This is the fixed post of a desktop robot arm, in which the turret's axle turns. Heights are in mm above the bench, on the base axis.
- It stands on a floor at 8, in a split collar of 70.3 bore that a clamp closes from 33 to 57. Three dogs on that floor, 120° apart, are 10 wide and 4 high, and start at radius 28.5.
- It holds two bearings, 50 × 65 × 7, in line, at 37 to 44 and 97 to 104. A code disc is centred on the top 1.2 mm of the upper one, with three screws on a 70.8 circle.
- It holds the gear's toothed ring, 50 across, at 10 to 16, by six M3 screws from below on a 44 circle. The ring must find its own centre on the mesh.
- A warm motor, 42.3 square, turns inside from 45 to 93. Below it turn the gear's steel cup, 35.4 across, from 10 to 34.5, and four screw heads, which sweep 49.3 across from 34 to 37. The cap on the motor's back, which is its upper end, sweeps 61 across from 71 to 96.
- Loads: 12 N m tilting, 16.7 N m about the axis.
- We need 100 a year.

The post has pockets at both ends, slots and keyways, and only 100 are needed, so it is sintered in PA12 with its bore upright. A sintered bore won't hold a bearing true. Both seats are therefore bored in one pass to 64.9, for 0.1 mm of interference, and the bore between them is relieved to 65.6. The tilting load puts 12 / 0.06 = 200 N on each seat.

The foot is 70 across to slip into the collar, and the upper part 77. The upper part starts at 57.5, which leaves 0.5 mm above the clamp. With no gap there, a clamp that comes out 0.2 mm long could hold the post off its floor. Three slots, 10.2 wide, take the dogs: 16.7 N m puts about 175 N on each, or 7 MPa. So the torque doesn't depend on the clamp's grip.

The gear ring lies in a 50.3 pocket, where it can centre itself before its screws are tightened into inserts. Six slots, 4 × 30, let air to the motor. Six outer ribs have grooves for bonded carbon strips, which stiffen the wall.

The model, in CadQuery:

```python
"""Column. The fixed housing of the base drive, which hangs in it head down."""

import cadquery as cq

PLAY = 0.3
LEAD_IN = 0.5
LARGE_PRESS = 0.1  # of outer rings from 42 up; warm nylon grows away from them, so they are also bonded with wicking retaining compound
SMALL_PILOT = 1.7
MAIN_BEARING = (50, 65, 7)
SPLINE_D = 50
SPLINE_CIRCLE = 44
SPLINE_TURN = 6
CUP_ROOM = 37.4
ADAPTER_TOP = 8
SPLINE_SEAT = 29
BASE_MOTOR_FACE = 45
LEGS = 6
HUB_FLOOR = 8
COLUMN_FOOT_D = 70
CLAMP_D = 82
CLAMP_HIGH = 57
COLUMN_D, COLUMN_TOP, RIB_TOP, STRIP, STRIP_LOW, STRIP_TURN = 77, 104, 94, (2.5, 7, 28), 66, -9
COLUMN_VENT, COLUMN_VENT_SPAN, COLUMN_VENT_TURNS = 4, (61, 91), [panel + step for panel in (81, 141) for step in (-12, 0, 12)]
DISC_PILOT = 1.2
BASE_DISC_CIRCLE = 70.8

r, foot, spline, top = COLUMN_D / 2, COLUMN_FOOT_D / 2, BASE_MOTOR_FACE - SPLINE_SEAT, COLUMN_TOP - DISC_PILOT
shoulder = CLAMP_HIGH + 0.5  # clear of the clamp, so that the column stands on its floor
rib_face = CLAMP_D / 2 - 0.5
ring = (SPLINE_D + PLAY) / 2  # the ring centres itself on the mesh before its screws are tightened
bearing = (MAIN_BEARING[1] - LARGE_PRESS) / 2
relief = (MAIN_BEARING[1] + 0.6) / 2  # relieved between the seats

# the housing, up its outside and down its bore
column = (
    cq.Workplane("XZ")
    .polyline([
        (foot - 1, HUB_FLOOR),
        (foot, HUB_FLOOR + 1),
        (foot, shoulder),
        (r, shoulder),
        (r, top - LEAD_IN),
        (r - LEAD_IN, top),
        (bearing + LEAD_IN, top),
        (bearing, top - LEAD_IN),
        (bearing, COLUMN_TOP - 11),
        (relief, COLUMN_TOP - 11),
        (relief, BASE_MOTOR_FACE + 3),
        (bearing, BASE_MOTOR_FACE + 3),
        (bearing, BASE_MOTOR_FACE - ADAPTER_TOP),
        (30, BASE_MOTOR_FACE - ADAPTER_TOP),
        (30, BASE_MOTOR_FACE - 13),
        (CUP_ROOM / 2, BASE_MOTOR_FACE - 13),
        (CUP_ROOM / 2, spline),
        (ring, spline),
        (ring, HUB_FLOOR + LEAD_IN),
        (ring + LEAD_IN, HUB_FLOOR),
    ])
    .close()
    .revolve(360, (0, 0, 0), (0, 1, 0))
)

# ribs, with pockets for the strips
rib = (
    cq.Workplane("XZ")
    .polyline([
        (r - 2, shoulder),
        (rib_face, shoulder),
        (rib_face, RIB_TOP + 0.5),
        (rib_face - 2, RIB_TOP + 2.5),
        (r - 2, RIB_TOP + 2.5),
    ])
    .close()
    .extrude(6, both=True)
)
for k in range(LEGS):
    column = column.union(rib.rotate((0, 0, 0), (0, 0, 1), STRIP_TURN + 360 * k / LEGS))
column = column.cut(
    cq.Workplane(origin=(0, 0, STRIP_LOW))
    .polarArray(rib_face - STRIP[0], STRIP_TURN, 360, LEGS)
    .rect(STRIP[0] + 2, STRIP[1] + 0.2, centered=(False, True))
    .extrude(STRIP[2] + PLAY)
)

# air for the motor
vent = (
    cq.Workplane(origin=(foot - 5, 0, COLUMN_VENT_SPAN[0]))
    .rect(r - foot + 6, COLUMN_VENT, centered=(False, True))
    .extrude(COLUMN_VENT_SPAN[1] - COLUMN_VENT_SPAN[0])
)
for turn in COLUMN_VENT_TURNS:
    column = column.cut(vent.rotate((0, 0, 0), (0, 0, 1), turn))

# holes for the inserts of the circular spline
column = column.cut(
    cq.Workplane(origin=(0, 0, spline))
    .polarArray(SPLINE_CIRCLE / 2, -SPLINE_TURN, 360, 6)
    .circle(4 / 2)
    .extrude(7.5)
)

# notches in the foot
column = column.cut(
    cq.Workplane(origin=(0, 0, HUB_FLOOR))
    .polarArray(28.3, 0, 360, 3)
    .rect(foot + 1 - 28.3, 10.2, centered=(False, True))
    .extrude(4.3)
)

# pilots for the screws of the disc
column = column.cut(
    cq.Workplane(origin=(0, 0, COLUMN_TOP - 8))
    .polarArray(BASE_DISC_CIRCLE / 2, 30, 360, 3)
    .circle(SMALL_PILOT / 2)
    .extrude(8)
)

result = column
```
